- Stiffens the flat walls of a vacuum oven's square chamber against the atmosphere, two to a wall.
- Datum: the wall's outer face and middle line, and the front flange's rear face.
- Wall: stainless, 4 mm thick, 254 mm wide inside, 281 mm from flange to back plate. Each stiffener's middle runs front to back, 70 mm from the middle line.
- The flange's rim stands 25 mm above the wall and supports the front end.
- A heater 120 mm wide lies between each pair, with terminals 18 mm high. On roof and floor, insulation lies across the stiffeners and must clear the terminals.
- Under the floor, two sheet legs overlap the outer sides by 20 mm and carry the 16 kg chamber.
- Load: 0.101 MPa on the wall, at 200 °C; a limiter opens at 250 °C.
- Eight to an oven, 6,400 a year.

A plain 4 mm wall would see about 0.36 × 0.101 × 254² / 4² = 147 MPa, roughly the yield of stainless steel when hot. Each stiffener has to carry its share of the wall to flange and back.

I use flat bar of 4 × 25 mm, sawn to 272 mm. It needs no other shaping. Stainless steel 304 welds to the wall and grows with it.

One rib supports a strip 98 mm wide. Taken as a beam on two ends, that is 0.101 × 98 × 281² / 8 = 98 N·m. Rib and strip together have a section modulus of about 935 mm³, so the rib's tip sees 105 MPa.

The height of 25 mm matches the flange's rim, so the whole front end can be welded to it. It also holds the insulation 7 mm clear of the terminals, and gives the legs their 20 mm of overlap. The rear end stops 9 mm before the back plate.

CAD program (CadQuery, mm):

```python
"""Chamber rib. z = 0 is the wall's outer face, and x runs along the rib.
The origin is the middle of its foot, 136 behind the flange's rear face and 70 from the wall's middle line."""

import cadquery as cq

RECESS = 8  # from the cabinet's front edge to the flange's front face
BEAM_Y = (70, 240)
CHAMBER = 254
WALL = 4
SHELL = CHAMBER / 2 + WALL
FLANGE_T = 11
MIDDLE_Y = sum(BEAM_Y) / 2
RIM_HALF = 156
RIB_T = 4
RIB_H = RIM_HALF - SHELL
RIB_L = 2 * (MIDDLE_Y - RECESS - FLANGE_T)

result = cq.Workplane("XY").box(RIB_L, RIB_T, RIB_H, centered=(True, True, False))
```
